Vials stand on the floor of a turning rack; this disc keeps them upright. The same disc is used twice in a rack, on the floor and 20 mm higher, so 300 are needed a year.

Each must hold at least 48 vials: body 23.5 mm, lip 24.5 mm. A needle can reach any radius from 38 mm outward.

Datum: rack axis, angles from x.
- Hub spigot 51.8 mm; three M3 screws on radius 32 mm at 60°, 180° and 300°.
- Six hexagon spacers, 5.5 mm across flats, M3, on radius 90 mm at 4° and every 60° on.
- A fixed hood stands 122.5 mm from the axis.

The floor takes the weight; the disc sees only sideways pushes while vials are put in. Spills of water and alcohol are normal.

Fifty-three round holes in a flat disc are a laser job: 5052 aluminium, 2 mm thick, anodised black against spills.

At 238 mm the disc passes the hood by 3.5 mm. Rings of 24, 18 and 11 holes lie on radii of 104, 78.5 and 53 mm. Two rings would give only 42 places. Holes are 24 mm, 0.5 mm over the vial's body, and the 25.5 mm between rings leaves 1 mm between lips.

That makes the webs narrow: 3 mm at the rim, about 3.2 mm between neighbours in the outer rings and 1.5 mm between the inner and middle ring. This is enough because the floor carries the weight.

The rings start at 11.5°, 14° and 32°. Each spacer then falls midway between neighbouring holes of both outer rings, with some 5 mm of metal from its screw hole to the nearest vial. The centre hole is 52 mm, 0.2 mm over the spigot.

CAD program (build123d, mm):

```python
"""Rack disc."""

import math
from build123d import *

CLEAR = {3: 3.4, 4: 4.5}


def polar(r, angle):
    return r * math.cos(math.radians(angle)), r * math.sin(math.radians(angle))


RACK_D = 238
RACK_T = 2
VIAL_D = 23.5
RACK_HOLE = VIAL_D + 0.5
RINGS = [(104, 24, 11.5), (78.5, 18, 14), (53, 11, 32)]  # radius, places, angle of the first
VIALS = [polar(r, first + 360 * k / n) for r, n, first in RINGS for k in range(n)]
HUB_SPIGOT = 52
HUB_SCREWS = [polar(32, 120 * k + 60) for k in range(3)]
RACK_SPACERS = [polar(90, 60 * k + 4) for k in range(6)]  # between the two outer rings
RACK_SCREWS = [*HUB_SCREWS, *RACK_SPACERS]


def holes(d, places):
    with Locations(*places):
        Circle(d / 2, mode=Mode.SUBTRACT)


with BuildPart() as disc:
    with BuildSketch():
        Circle(RACK_D / 2)
        Circle(HUB_SPIGOT / 2, mode=Mode.SUBTRACT)
        holes(CLEAR[3], RACK_SCREWS)
        holes(RACK_HOLE, VIALS)
    extrude(amount=RACK_T)

result = disc.part
```
